- Keeps a transformer coil from moving sideways toward the insulating wall next to it, while cooling air rises between them.
- Gap between wall and coil: 8.9 mm, over a depth of 300.
- The coil's side is flat for 63 to front and rear of its middle, then curves away.
- The coil is 276 high. Its outermost wire, the part to be braced, covers the middle 225.
- Two pieces go in each gap, pushed in from front and rear once the coils stand in place. Varnish then holds them.
- Load: at worst two 20 kg coils leaning the same way at 2 g, about 800 N on one gap, plus the shove of a short circuit.
- About 190 °C; electrical insulation between phases.
- 16,000 a year.

Bracing wants a wide strip and cooling wants a narrow one. Two strips 6.35 wide take only 4% of the 300 mm channel, so air wins little from anything thinner.

Strength allows it. Each strip is 225 long, the full height of the outermost wire, so two of them offer 2,860 mm². The 800 N freight load makes 0.28 MPa. The short-circuit shove is harder to predict and needs a test, but with this length every turn has support.

The thickness drawn is the nominal gap, 8.9, but it is only the middle of a range, as one size wouldn't fit every coil. The 46 mm of winding on a coil's side can easily come out 1 mm thick or thin, and the coil can sit 1 mm to either side on its leg. That would keep a strip of 8.9 out or leave it loose, and varnish won't fill 1 mm. So the strips are sawn in a range of thicknesses from 6.9 to 10.9 and picked to be tight in each gap, and the varnish only has to lock them. I use GPO-3 laminate, ordered to class 220, which insulates and can be sawn from strip with no further work. A plain rectangular bar also slides in easily from the front or rear onto the flat of the coil.

CAD program (build123d, mm):

```python
"""Phase spacer. Pushed in between a coil's side and the phase barrier."""

from math import sqrt
from build123d import *

LEG_W = 85
STACK = 120
LEG_PITCH = 200
LAMINATE = 3.18  # 1/8 in glass polyester
TURN_PITCH = 7.5
LAST_LAYER_TURNS = 30
OUTER_H = LAST_LAYER_TURNS * TURN_PITCH
BAR_T = 6.35
DUCT = BAR_T + LAMINATE
WEDGE_T = 6.35
TUBE_PLAY = 1
TUBE_R = 3
TUBE_STICK_D, CORNER_STICK_D = DUCT, 11.11  # 3/8 and 7/16 in
LAYERS = [
    ("tube", 2, None),
    ("inner secondary", 10, TUBE_STICK_D),  # turns 1 to 15 of the sheet
    ("outer secondary", 10, CORNER_STICK_D),  # turns 16 to 30
    ("barrier", 1.5, CORNER_STICK_D),
    ("inner primary", 11, None),  # turns 1 to 66 of the wire, in two layers
    ("outer primary", 11, CORNER_STICK_D),  # turns 67 to 126, in two more
    ("band", 0.5, None),  # glass tape, half lapped, over all the turns and onto both collars
]


def coil_build():
    """The rounds (x, y, radius) over which each layer lies in one quarter of the coil, from its side to its front: inside and outside."""
    rounds, inside, outside = [(LEG_W / 2 + TUBE_PLAY - TUBE_R, STACK / 2 + WEDGE_T - TUBE_R, TUBE_R)], {}, {}
    for layer, build, stick in LAYERS:
        if stick:
            x, y, r = rounds[-1]
            rounds = [*rounds, (x + sqrt((stick - DUCT) * (2 * r + DUCT)), y + r + DUCT - stick / 2, stick / 2)]
        inside[layer] = rounds
        outside[layer] = rounds = [(x, y, r + build) for x, y, r in rounds]
    return inside, outside


def half_sizes(layers):
    """Half width and half depth of each layer."""
    return {layer: Vector(max(x + r for x, _, r in rounds), max(y + r for _, y, r in rounds)) for layer, rounds in layers.items()}


INNER_ROUNDS, OUTER_ROUNDS = coil_build()
OUTSIDE = half_sizes(OUTER_ROUNDS)
SPACER_W = 6.35
SPACER_D = (LEG_PITCH - LAMINATE) / 2 - OUTSIDE["band"].X  # picked from strips of 6.9 to 10.9 to be tight in each gap; the middle size is drawn
UP = (Align.CENTER, Align.CENTER, Align.MIN)

with BuildPart() as spacer:
    Box(SPACER_D, SPACER_W, OUTER_H, align=UP)

result = spacer.part
```
